A removable sheet hood, 1.5 mm thick, covers the valves and plugs behind a rotary table's drive, and needs a fixed rim to seal and screw against. The hood is an arch of 144.5 mm inner radius about the drive's axis, with straight sides; a sponge strip 20 mm wide, squeezed to 2 mm, lies between it and the rim. The rim stands on a flat steel frame whose opening has a radius of 135 mm, and ends below on a floor plate 117 mm under the axis. Eight M4 screws in one plane, 36 mm behind the frame, hold the hood: three on each side and two on the crown. Coolant splashes outside, purge air presses up to 350 N on the hood, and it comes off at every service; 150 a year.

Following the hood at a constant 2 mm gives the strip an even squeeze, so the collar is the same arch with an outside radius of 142.5 mm.

Its thickness comes from the screws. They are undone at every service, and 4 mm of steel gives an M4 thread nearly six turns; the hood's own 1.5 mm would give two. The air's 350 N is only 44 N a screw.

At 48 mm long it carries the strip's full width, with the screws along the strip's middle, where they press it best. Its inside radius of 138.5 mm stays outside the frame's opening, which leaves a ledge for the weld and doesn't narrow the access.

S235 sheet is laser-cut, rolled, drilled and tapped, then welded to frame and floor. Powder coating follows on the welded frame, so the seams are covered as well. Plugs keep the powder out of the eight threads, which it would clog.

CAD program (build123d, mm):

```python
"""Cover collar. x runs along the drive's axis, away from the frame, whose rear face is at x = 484.8; the axis lies at z = 260."""

import math
from typing import NamedTuple
from build123d import *

PIPE_D = 9.728
PITCH = {3: 0.5, 4: 0.7, 5: 0.8, 6: 1, 8: 1.25, 10: 1.5, 12: 1.75, 16: 2, PIPE_D: 0.907}
TAP_DRILL = {3: 2.5, 4: 3.3, 5: 4.2, 6: 5, 8: 6.8, 10: 8.5, 12: 10.2, 16: 14, PIPE_D: 8.8}
DRILL_POINT = 140
GASKET_SET = 0.8


class Holes(NamedTuple):
    """Like holes: their mouths, the way out of the metal, and their sizes."""
    mouths: list
    way: tuple
    d: float
    depth: float
    through: bool = False
    thread: int = 0
    thread_depth: float = 0
    sink_d: float = 0
    sink: float = 0
    cone: bool = False
    ream: bool = False
    flat: bool = False
    point: float = DRILL_POINT


def tapped(mouths, way, size, deep, through=False):
    return Holes(mouths, way, TAP_DRILL[size], deep if through else deep + 2 * PITCH[size], through, size, deep)


def polar(r, angle):
    return r * math.cos(math.radians(angle)), r * math.sin(math.radians(angle))


AXIS_Z = 260  # the drive's axis above the table's mounting face
BASE_X1 = 480
HOOD_R = 146
HOOD_T = 1.5
HOOD_LOW = 135
HOOD_BOLT_X = 521
FRAME_T = 4
COLLAR_L = 48
STRIP_SET = 2
FLOOR_T = 8
FRAME_SEAT = BASE_X1 + GASKET_SET
COLLAR_R = HOOD_R - HOOD_T - STRIP_SET
FLOOR_Z = HOOD_LOW + FLOOR_T
FRAME_X = FRAME_SEAT + FRAME_T
HOOD_BOLTS = [((HOOD_BOLT_X, side * HOOD_R, z), (0, side, 0)) for side in (-1, 1) for z in (157, 205, 252)]
HOOD_BOLTS += [((HOOD_BOLT_X, polar(HOOD_R, a)[0], AXIS_Z + polar(HOOD_R, a)[1]), (0, *polar(1, a))) for a in (22, 158)]
COLLAR_HOLES = [tapped([tuple(Vector(p) - Vector(way) * (HOOD_R - COLLAR_R))], way, 4, FRAME_T + 0.1, through=True) for p, way in HOOD_BOLTS]


def chamfered(corners):
    """A turned outline of (r, z) or (r, z, chamfer) corners, with its chamfers drawn in."""
    points = []
    for before, here, after in zip(corners[-1:] + corners[:-1], corners, corners[1:] + corners[:1]):
        if len(here) == 2:
            points.append(here)
            continue
        for other in (before, after):
            step = here[2] / math.dist(here[:2], other[:2])
            points.append((here[0] + (other[0] - here[0]) * step, here[1] + (other[1] - here[1]) * step))
    return points


def half_section(corners, grooves=()):
    """The sketch of a turned piece; a groove is (root radius, z from, z to)."""
    with BuildSketch(Plane.XZ) as section:
        Polygon(*chamfered(corners), align=None)
        for root, z0, z1 in grooves:
            with Locations((root, z0)):
                Rectangle(3, z1 - z0, align=(Align.MIN, Align.MIN), mode=Mode.SUBTRACT)
    return section.sketch


def hole_section(h):
    r = h.d / 2
    if h.thread:
        mouth = [(h.thread / 2, 0), (h.thread / 2, -h.thread_depth)] + [(r, -h.thread_depth)] * (h.depth > h.thread_depth)
    elif h.cone:
        mouth = [(h.sink_d / 2, 0), (r, r - h.sink_d / 2)]
    elif h.sink:
        mouth = [(h.sink_d / 2, 0), (h.sink_d / 2, -h.sink), (r, -h.sink)]
    else:
        mouth = [(r + 0.3, 0), (r, -0.3)] if h.ream else [(r, 0)]
    point = 0 if h.through or h.flat else r / math.tan(math.radians(h.point / 2))
    return half_section([(0, 0), *mouth, *[(r, -h.depth)] * (h.depth > h.thread_depth), (0, -h.depth - point)])


def seats(holes, lift=0):
    """The holes' mouths, or the floors of their counterbores, raised by lift."""
    return [Location(Plane(Vector(p) + Vector(holes.way) * (lift - holes.sink), z_dir=holes.way)) for p in holes.mouths]


def drill(*groups):
    for holes in groups:
        cutter = revolve(hole_section(holes), Axis.Z, mode=Mode.PRIVATE)
        with Locations(*seats(holes, holes.sink)):
            add(cutter, mode=Mode.SUBTRACT)


def arch(r, low, centre=AXIS_Z):
    """A round crown on upright sides, across y and z."""
    with BuildSketch() as outline:
        with BuildLine():
            Polyline((-r, centre), (-r, low), (r, low), (r, centre))
            ThreePointArc((r, centre), (0, centre + r), (-r, centre))
        make_face()
    return outline.sketch


def across(x):
    return Plane.YZ.offset(x)


def rolled_section(r, thickness, low):
    return arch(r, low) - arch(r - thickness, low - 1)


with BuildPart() as collar:
    extrude(across(FRAME_X) * rolled_section(COLLAR_R, FRAME_T, FLOOR_Z), amount=COLLAR_L)
    drill(*COLLAR_HOLES)

result = collar.part
```
